- Job: one of two side bars of the hand lever that closes a heat press through a toggle.
- Datum: the lever's shaft, press shut; positions as forward / up in mm.
- Shaft, 0 / 0: a bush 14 mm outside, 6 mm long. Knee shaft, 114.2 / -45.3: 12 mm bore. Grip rod, 384 / -33: M8.
- Between the bars: a cross strap 25 mm wide, centred 161 forward, underside at -53; and a controller's floor, whose edge meets the bar from 46 / 9 to 92 / -32.
- The arm's plates lie in the same plane, with their level top edge at -63 from 105 to 266 forward.
- Loads on each bar: 1.57 kN from knee to shaft when shut; 75 N from the hand at the grip.
- 6,000 needed yearly.

The bar has to reach the knee and the grip while staying above the arm in its own plane. I lay it level over the arm with its lower edge at -53, which leaves 10 mm, and nearly 5 mm under the knee's boss. Towards the shaft it climbs in a crank that also backs the controller's floor; towards the grip it runs in long, easy curves.

That crank puts its middle line about 22 mm off the straight line from shaft to knee. So 1.57 kN bends it with 34.5 Nm. In 6 x 22 mm that is 71 MPa, and 12 MPa of compression comes on top. The hand adds 75 N x 270 mm = 20 Nm at the knee, or 42 MPa. S355 carries this easily.

Round bosses of 26 mm leave 6 mm round the bush. The bar is laser-cut, welded up with its twin, reamed and powder coated.

The part in CadQuery (millimetres):

```python
"""Lever bar."""

from math import atan2, cos, degrees, dist, radians, sin, tan
import cadquery as cq

M3 = 3
M4 = 4
M5 = 5
M6 = 6
M8 = 8
CLEAR = {M3: 3.4, M4: 4.5, M5: 5.5, M6: 6.6, M8: 9}
ARM_AT = (268, 169)
LEVER_AT = (251, 349)
PAST = 1
ARM_RISE = 104
LINK_PIN = -219
LINK_L = 93
BAR_T = 6
BAR_W = 22
BOSS_R = 13
PIVOT_D = 12
BUSH_D = 14
GRIP_AT = (-384, -33)
STRAP_Z = -53


def turned(point, angle, about=(0, 0)):
    """A point (y, z) turned about x and moved to a pivot."""
    c, s = cos(radians(angle)), sin(radians(angle))
    return about[0] + point[0] * c - point[1] * s, about[1] + point[0] * s + point[1] * c


def heading(a, b):
    """The turn about x that points -y from a to b."""
    return degrees(atan2(a[1] - b[1], a[0] - b[0]))


PIN_SHUT = turned((LINK_PIN, ARM_RISE), 0, ARM_AT)
KNEE_L = dist(LEVER_AT, PIN_SHUT) - LINK_L
KNEE_SHUT = heading(LEVER_AT, PIN_SHUT) + PAST  # the toggle locks with its knee 2.3 degrees past straight
KNEE = turned((-KNEE_L, 0), KNEE_SHUT)


def band(points, width, radius):
    """A bar of even width with round ends along a rounded path."""
    path = cq.Workplane("YZ").moveTo(*points[0])
    corners = [cq.Vector(y, z, 0) for y, z in points]
    for a, b, c, r in zip(corners, corners[1:], corners[2:], radius):
        before, after = (b - a).normalized(), (c - b).normalized()
        setback = r * tan(before.getAngle(after) / 2)
        start, end = b - before * setback, b + after * setback
        path = path.lineTo(start.x, start.y).tangentArcPoint((end.x, end.y), relative=False)
    return path.lineTo(*points[-1]).offset2D(width / 2)


level = STRAP_Z + BAR_W / 2
bar = band(
    [(0, 0), (-52, 5), (KNEE[0], level), (-190, level), (-303, -20), GRIP_AT], BAR_W, [25, 15, 150, 300]
).extrude(BAR_T / 2, both=True)
bosses = cq.Workplane("YZ").pushPoints([(0, 0), KNEE]).circle(BOSS_R).extrude(BAR_T / 2, both=True)
bar = bar.union(bosses)
for at, d in (((0, 0), BUSH_D), (KNEE, PIVOT_D), (GRIP_AT, CLEAR[M8])):
    bar = bar.cut(cq.Workplane("YZ").moveTo(*at).circle(d / 2).extrude(BAR_T, both=True))

result = bar
```
